- One design for both sides of a tilting lamp head: 16,000 a year for 8,000 lamps.
- Datum: middle of the head, distances outward along the tilt axis.
- Inside, two plastic shells close round it. Ribs 1.6 mm thick at 88 and 101.5 mm must turn with it; one at 96 mm must hold it endways.
- A 2.5 mm thrust washer lies against the hub's inner face at 108 mm. The bush has a 14.2 mm bore; its flange ends at 112.5 mm.
- Next a 3 mm stop washer, which must turn with the axle and may follow 0.7 mm of wear inward.
- Left side only: a wave spring, then a 7 mm M14 x 1.5 nut, ending at 124.2 mm.
- Right side only: two 1.5 mm wires enter sideways at 121.5 mm and leave at the inner end.
- From 125.4 mm a handle seat drives it, held by an M4 screw at 133.2 mm.
- Torque: 12 N·m from handle to stop washer.

Making one axle do both sides means giving it the left side's thread and the right side's wire passage. It is turned from 19 mm hexagon bar in free-cutting steel 11SMnPb30 and zinc plated.

The bar's own hexagon is left from 86 to 105.5 mm, where the shells' ribs grip it. A groove 2.2 mm wide takes the middle rib and holds the axle endways. The shoulder at 105.5 mm bears on the thrust washer.

The journal is 14 mm. Two flats, 9 mm apart, start at 111.8 mm, 0.7 mm inside the bush's flange, so the stop washer can follow wear. The same flats run to the tip at 136.7 mm and drive the handle seat. The tip is reduced to 12 mm, so the nut slips over it to the thread.

A 6 mm bore meets a 5.5 mm side hole at 121.5 mm; both mouths are chamfered for the wires. The section at that hole is the weakest and needs a torque test.

CAD program (FreeCAD, mm):

```python
"""Axle. Along z, at its distance from the middle of the head, x up; hollow for the lead"""

import FreeCAD as App
import Part
from FreeCAD import Vector
from math import cos, radians, sin, tan

seam = 0.4
groove_rib = 96
hub_x = 108
hub_length = 19
hub_floor = 3.5
hub_end = hub_x + hub_length
pivot_d = 14
tip_d = 12
flats = 9
bore_d = 6
bore_chamfer = 0.8
bush_flange = 1
axle_x = 86
axle_tip = 136.7
hexagon = 19
thrust_t = 2.5
axle_shoulder = hub_x - thrust_t
stack_x = hub_x + hub_floor
key_groove_d, key_groove_w = 15, 2.2
axle_hole_x, axle_hole_d, axle_hole_mouth = 121.5, 5.5, 6.5
take_up = 0.7  # how far the stop washer can follow wear before the flats end
grip_x = hub_end + seam
cap_t = 2
seat_screw_x = 133.2
cap_x = grip_x - cap_t


def turned(profile):
    """The solid turned about z from a closed profile of (radius, z) points."""
    points = [Vector(r, 0, z) for r, z in profile]
    face = Part.Face(Part.makePolygon(points + points[:1]))
    return face.revolve(Vector(0, 0, 0), Vector(0, 0, 1), 360)


def flat_cutters(z):
    """What the mill takes off a pivot from z upward to leave its two flats."""
    return [Part.makeBox(5, 20, 50, Vector(x, -10, z)) for x in (flats / 2, -flats / 2 - 5)]


def drilling(d, depth):
    """A blind drilled hole from z = 0 upward, with its point."""
    r = d / 2
    return turned([(0, 0), (r, 0), (r, depth), (0, depth + r / tan(radians(70)))])


def threaded_end(tip, thread_top):
    """(radius, place along the axis) from a pivot's tip to where its thread begins."""
    r = tip_d / 2
    return [(r - 0.5, tip), (r, tip - 0.5), (r, thread_top + 1), (pivot_d / 2, thread_top)]


axle_profile = [*threaded_end(axle_tip, cap_x - 1.2), (pivot_d / 2, axle_shoulder)]
axle_bore_depth = axle_hole_x + bore_d / 2 - axle_x
axle_flats_x = stack_x + bush_flange - take_up

pivot = turned([(0, axle_shoulder), *axle_profile[::-1], (0, axle_tip)])

groove_r = key_groove_d / 2
groove_bottom = groove_rib - key_groove_w / 2
groove_top = groove_rib + key_groove_w / 2
key_groove = turned([
    (groove_r, groove_bottom),
    (groove_r + 5, groove_bottom),
    (groove_r + 5, groove_top),
    (groove_r, groove_top),
])
seat_screw = Part.makeCylinder(
    2, pivot_d, Vector(-pivot_d / 2, 0, seat_screw_x), Vector(1, 0, 0)
)

corner_r = hexagon / 2 / cos(radians(30))
corners = [
    Vector(corner_r * cos(radians(a)), corner_r * sin(radians(a)), axle_x)
    for a in range(0, 360, 60)
]
head = Part.Face(Part.makePolygon(corners + corners[:1])).extrude(
    Vector(0, 0, axle_shoulder - axle_x)
)

axle = head.fuse(pivot).cut(key_groove)
for cutter in flat_cutters(axle_flats_x):
    axle = axle.cut(cutter)

bore = drilling(bore_d, axle_bore_depth)
bore.translate(Vector(0, 0, axle_x))
bore_mouth = Part.makeCone(
    bore_d / 2 + bore_chamfer, bore_d / 2, bore_chamfer, Vector(0, 0, axle_x)
)
axle = axle.cut(bore).cut(bore_mouth)

# 90 degree countersink, from one flat into the bore
hole_start = Vector(flats / 2, 0, axle_hole_x)
inward = Vector(-1, 0, 0)
axle_hole = Part.makeCylinder(axle_hole_d / 2, flats / 2, hole_start, inward)
countersink = Part.makeCone(
    axle_hole_mouth / 2,
    axle_hole_d / 2,
    (axle_hole_mouth - axle_hole_d) / 2,
    hole_start,
    inward,
)
axle = axle.cut(axle_hole).cut(countersink).cut(seat_screw)

result = axle.removeSplitter()
Part.show(result)
```
